A lifter's carriage trips three optical slot switches on a column behind it, and this piece is what passes through them. Their slots are 5 mm wide and lie in one upright plane. They open 85.5 mm behind the carriage plate's back and end at 94.5 mm. The plate has two M5 threads, 40 mm apart in height and 10.5 mm to one side of that plane. On the same side, 19.4 mm from the plane, a belt block's groove begins. After a limit switch trips, the carriage may run on by up to 34 mm, and the switch must stay covered. The two closest switches are 60 mm apart and must never be covered together. Tolerances between plate and column add up to about 1 mm sideways. Yearly need: 120.

The run-on and the switch spacing set the blade's height: more than 34 mm and less than 60 mm. I make it 40 mm.

It is one angle of 3 mm S355, cut by laser, bent once and zinc plated. In the 5 mm slot that thickness leaves 1 mm on each side. The blade reaches 92 mm from the plate, so it enters the slots by 6.5 mm and stays 2.5 mm off their ends.

The foot is 54 mm high, to hold both screws, and the blade tapers from that to 40 mm. The foot is 19 mm wide and stops short of the groove.

Its two holes are slots with 3 mm of sideways travel, to centre the blade in the switches. They begin only about 2 mm from the bend and would be pulled out of shape if cut first, so they are milled after bending.

CAD program (CadQuery, mm):

```python
"""Sensor flag. x runs along the blade, y along the foot."""

import cadquery as cq

CLEAR = {3: 3.4, 4: 4.5, 5: 5.5, 6: 6.6, 8: 9}
BLOCK_H = 40
CARRIAGE_X, CARRIAGE_Z = BLOCK_H, 548
FLAG_SCREWS = [(-76, 71), (-76, 111)]
SHEET, BEND_R = 3, 2.5
FLAG_Y, FLAG_TIP, FLAG_BLADE, FLAG_FOOT, FLAG_H, FLAG_TAPER = -86.5, -52, 40, 19, 54, (30, 10)
FLAG_TRAVEL = 3  # to set the blade in the middle of the switches' slots
FLAG_Z = CARRIAGE_Z + (FLAG_SCREWS[0][1] + FLAG_SCREWS[1][1]) / 2


def bent_angle(leg_x, leg_y, width):
    """A right-angle bend, with its inside faces on the axes."""
    return (
        cq.Workplane("XY")
        .polyline([(leg_x, 0), (0, 0), (0, leg_y), (-SHEET, leg_y), (-SHEET, -SHEET), (leg_x, -SHEET)])
        .close()
        .extrude(width / 2, both=True)
        .edges(cq.selectors.NearestToPointSelector((0, 0, 0)))
        .fillet(BEND_R)
        .edges(cq.selectors.NearestToPointSelector((-SHEET, -SHEET, 0)))
        .fillet(BEND_R + SHEET)
    )


FLAG_REACH = CARRIAGE_X - SHEET - FLAG_TIP
FLAG_SLOTS = [(y - FLAG_Y - SHEET / 2, CARRIAGE_Z + z - FLAG_Z) for y, z in FLAG_SCREWS]

wide, narrow = (CARRIAGE_X - SHEET - x for x in FLAG_TAPER)
flag = bent_angle(FLAG_REACH, FLAG_FOOT - SHEET, FLAG_H)
for s in (-1, 1):
    flag = flag.cut(
        cq.Workplane("XZ")
        .polyline([(wide, s * FLAG_H / 2), (narrow, s * FLAG_BLADE / 2), (FLAG_REACH, s * FLAG_BLADE / 2), (FLAG_REACH, s * FLAG_H / 2)])
        .close()
        .extrude(SHEET, both=True)
    )
flag = flag.cut(
    cq.Workplane("YZ")
    .pushPoints(FLAG_SLOTS)
    .slot2D(FLAG_TRAVEL + CLEAR[5], CLEAR[5])
    .extrude(-SHEET)
)

result = flag
```
